A pool robot must know whether it is under water before it runs its motors. Two metal contacts in the lid of its sealed box sense this by conduction; that makes 40,000 a year.

Each goes through a plastic boss, 9 mm across on top, with a straight 4.1 mm hole 9 mm long, chamfered 0.5 mm at its top to 5.1 mm across. Datum is the top of the boss. Above it is chlorinated water at up to 3 m depth; below the hole is dry air, where one thin sensing wire is attached. The contact is potted into the hole, and the water's pressure must not be able to push it inward. Currents are tiny. Nothing moves, and it has to last as long as the machine without rusting or coming loose.

The contact stands in chlorinated water for life, so it is 316. A small headed pin is a rivet in all but name, and one blow of a cold header makes it with no waste.

The shank is 4 mm, which leaves a thin even gap in the 4.1 hole for the potting. It is 14 mm long: 9 in the boss and 5 standing out below for the wire. A small taper at its end leads it in.

The head is 7 mm across and 1.8 high with a bevelled edge. It gives the water its contact area and lies on the 9 mm boss. At 3 m the water presses on it with 0.029 × 38 = 1.1 N, which the boss takes, so the potting only has to seal.

The model, in build123d:

```python
"""Electrode."""

from build123d import *

def poly(points, r=0):
    """A polygon; r rounds all corners, or a third number in a point rounds that one."""
    face = Face(Wire.make_polygon([(*p[:2], 0) for p in points]))
    for p in points:
        if radius := (p[2] if len(p) > 2 else r):
            face = face.fillet_2d(radius, [face.vertices().sort_by_distance((*p[:2], 0))[0]])
    return face


def turned(profile, at=(0, 0), on=Plane.XY):
    """A solid of revolution from (radius, level) points."""
    return on.location * Pos(*at) * Solid.revolve(Plane.XZ.location * poly(profile), 360, Axis.Z)


ELECTRODE = [(0, -14), (1.6, -14), (2, -13.5), (2, 0), (3.5, 0), (3.5, 1.2), (3, 1.8), (0, 1.8)]

with BuildPart() as pin:
    add(turned(ELECTRODE))

result = pin.part
```
